In each of a robot hand's four fingers, a small link makes the fingertip curl when the middle joint bends. Annual need: 1,200.

Put the datum at the pivot on the finger's root, with z toward the pivot on the fingertip's tail, 25.85 mm away. Each pivot is a clamped sleeve 3.96 mm in diameter and 2.15 mm long, and both lie in the same plane.

Two obstacles share that plane. The first is the knuckle's screw head, 4 mm across. With the finger straight, its centre is 3.0 mm to the -y side of the line between the pivots, at z 5.2. As the finger closes it moves further away on the same side. The second is the tip joint's screw head with the sleeve rim under it, 5 mm across. Its centre is 8.5 mm from the pivot on the tail, and stays at least 6.7 mm to the +y side of the line.

The link pushes the fingertip closed with up to 20 N when the servo stalls. Play here shows directly at the fingertip.

Both pivots share a plane, so the link stays flat: laser-cut from 2 mm 5052, with no bend. The eyes are reamed to 4 mm in one jig, which sets their distance and keeps play low. The thickness leaves 0.15 mm of end play on the sleeves.

The knuckle's screw head gives the link its shape. A straight strap 3.6 mm wide would overlap the head by 2 + 1.8 - 3.0 = 0.8 mm. I bow the strap to the +y side, with its corner 2.2 mm out at z 6. After rounding, that clears the head by about 0.8 mm when the finger is straight, its closest position. Toward the fingertip the strap swings back about 0.9 mm past the line, with its corner at 1.1 mm, which completes the S. The tip joint's rim comes nearest to the eye, and clears it by 8.5 - 3 - 2.5 = 3.0 mm.

A bowed strap bends when pushed, but only slightly here: 20 N × 1.8 mm / 4.32 mm³ = 8 MPa.

The model, in build123d:

```python
"""S-link."""

import math
from build123d import *

T, BEND_R = 2, 2
MIDDLE_L = 26
TIP_ANCHOR, TIP_HEEL = (6, 125), (8.5, -135)
PIVOT_D = 4
EYE_R = 3
LINK_W = 3.6
S_LINK_BOW = (2.2, 6)


def polar(radius, angle):
    return Vector(radius * math.sin(math.radians(angle)), radius * math.cos(math.radians(angle)))


def link_length(segment, anchor, heel):
    return (polar(segment, 0) + polar(*heel) - polar(*anchor)).length


S_LINK_L = link_length(MIDDLE_L, TIP_ANCHOR, TIP_HEEL)


def bent_section(points, t=T, r=BEND_R):
    """Outline of a flat strap of width t through the corners of its mid-line: r inside and r + t outside each corner."""
    points = [Vector(p) for p in points]
    runs = [(b - a).normalized() for a, b in zip(points, points[1:])]
    normals = [Vector(-d.Y, d.X) for d in runs]
    mitres = [normals[0], *[(m + n) / (1 + m.dot(n)) for m, n in zip(normals, normals[1:])], normals[-1]]
    sides = {s: [p + m * (s * t / 2) for p, m in zip(points, mitres)] for s in (1, -1)}
    with BuildSketch(mode=Mode.PRIVATE) as section:
        Polygon(*sides[-1], *sides[1][::-1], align=None)
        for k, (d, e) in enumerate(zip(runs, runs[1:]), 1):
            for s in (1, -1):
                fillet(section.vertices().sort_by_distance(sides[s][k])[0], r if s * d.cross(e).Z > 0 else r + t)
    return section.sketch


def link_sketch(points):
    """A cranked strap with an eye at each end."""
    with BuildSketch(mode=Mode.PRIVATE) as link:
        add(bent_section(points, LINK_W, 2 * LINK_W))
        with Locations(points[0], points[-1]):
            Circle(EYE_R)
            Circle(PIVOT_D / 2, mode=Mode.SUBTRACT)
    return link.sketch


bow, inset = S_LINK_BOW
with BuildPart() as link:
    with BuildSketch(Plane.YZ):
        add(link_sketch([(0, 0), (bow, inset), (-bow / 2, S_LINK_L - inset), (0, S_LINK_L)]))
    extrude(amount=T / 2, both=True)

result = link.part
```
